Behind every suction pad of a glass lifter, a stud links the pad's ball joint to the frame and lets the pad slide back 12 mm. Distances run from the ball's centre, away from the glass. The ball has a 20 mm bore and is 16 mm wide; it sits over a 27.3 mm pocket whose floor is 15 mm in front of the centre. The pad may swivel 3° and no further. Two lined 20 mm bushes lie at 22 to 42 mm and 95 to 115 mm. Behind them a 13 × 37 × 3 mm washer, held by an M12 lock nut, must stop on the guide's end at 115 mm. The load is 981 N, sideways or as a pull. It must be possible to tighten the nut with the pad in place. 1,200 a year, for outdoor use.

The front bush begins 22 mm behind the ball, so the sideways load bends the stud with 981 × 0.022 = 21.6 N m. On 20 mm that is 28 MPa. C45 bar, turned on a centre, is ample. Zinc plating keeps it from rusting outdoors; only the ball's seat is left bare, to keep its size.

A 26 mm head, 5 mm thick, keeps the ball from pulling off. It also limits the swivel: its edge meets the 27.3 mm pocket at 3°. The ball's seat is 20.02 mm, a light press. The shank behind it is 19.92 mm, so the ball slides along it freely until the last 16 mm, and the same shank runs in the bushes.

The shank ends level with the guide. The nut clamps the washer against that shoulder, not against the guide, so the stud stays free to slide. M12 passes through the bushes at assembly. A 9 mm tip with flats 7 mm apart takes a spanner, since a lock nut would otherwise spin the stud in its ball.

The part in build123d (millimetres):

```python
"""Pad stud. z = 0 is the ball's front face, 8 mm in front of its centre, and z runs away from the glass. The thread runs out under the washer; the tip's flats hold the stud while the nut is tightened"""

from build123d import *

LEAD = 0.5  # lead-in chamfer
SLIDE_PLAY = 0.08
TUBE = 50
PAD_Y = -110
BACK_TOP = 55
STUD_D = 20
STUD_THREAD = 12
STUD_OUT = 21
STUD_PRESS = 0.02
STUD_HEAD_D, STUD_HEAD_H, STUD_TIP_D, STUD_TIP_L, STUD_FLATS = 26, 5, 9, 6, 7
BALL_W = 16
SOCKET_W = 12
BALL_Y = PAD_Y + BACK_TOP - SOCKET_W / 2
STUD_Y = BALL_Y - BALL_W / 2
PAD_GUIDE_BACK = TUBE + 4


def half_section(outside, inside=None):
    """What a turned piece is revolved from."""
    inside = inside or [(0, outside[0][1]), (0, outside[-1][1])]
    with BuildSketch(Plane.XZ) as section:
        Polygon(*[(d / 2, z) for d, z in outside + inside[::-1]], align=None)
    return section.sketch


STUD_SHANK = PAD_GUIDE_BACK - STUD_Y
STUD_TIP = STUD_SHANK + STUD_OUT + STUD_TIP_L
PAD_STUD = [(STUD_HEAD_D - 2 * LEAD, -STUD_HEAD_H), (STUD_HEAD_D, LEAD - STUD_HEAD_H), (STUD_HEAD_D, 0), (STUD_D + STUD_PRESS, 0),
            (STUD_D + STUD_PRESS, BALL_W - LEAD), (STUD_D - SLIDE_PLAY, BALL_W), (STUD_D - SLIDE_PLAY, STUD_SHANK - LEAD),
            (STUD_D - SLIDE_PLAY - 2 * LEAD, STUD_SHANK), (STUD_THREAD, STUD_SHANK), (STUD_THREAD, STUD_SHANK + STUD_OUT - 1.5),
            (STUD_TIP_D, STUD_SHANK + STUD_OUT), (STUD_TIP_D, STUD_TIP - LEAD), (STUD_TIP_D - 2 * LEAD, STUD_TIP)]

with BuildPart() as part:
    revolve(half_section(PAD_STUD))
    with BuildSketch(Plane.XY.offset(STUD_TIP)), GridLocations(0, STUD_FLATS + 10, 1, 2):
        Rectangle(STUD_THREAD, 10)
    extrude(amount=-STUD_TIP_L, mode=Mode.SUBTRACT)

result = part.part
```
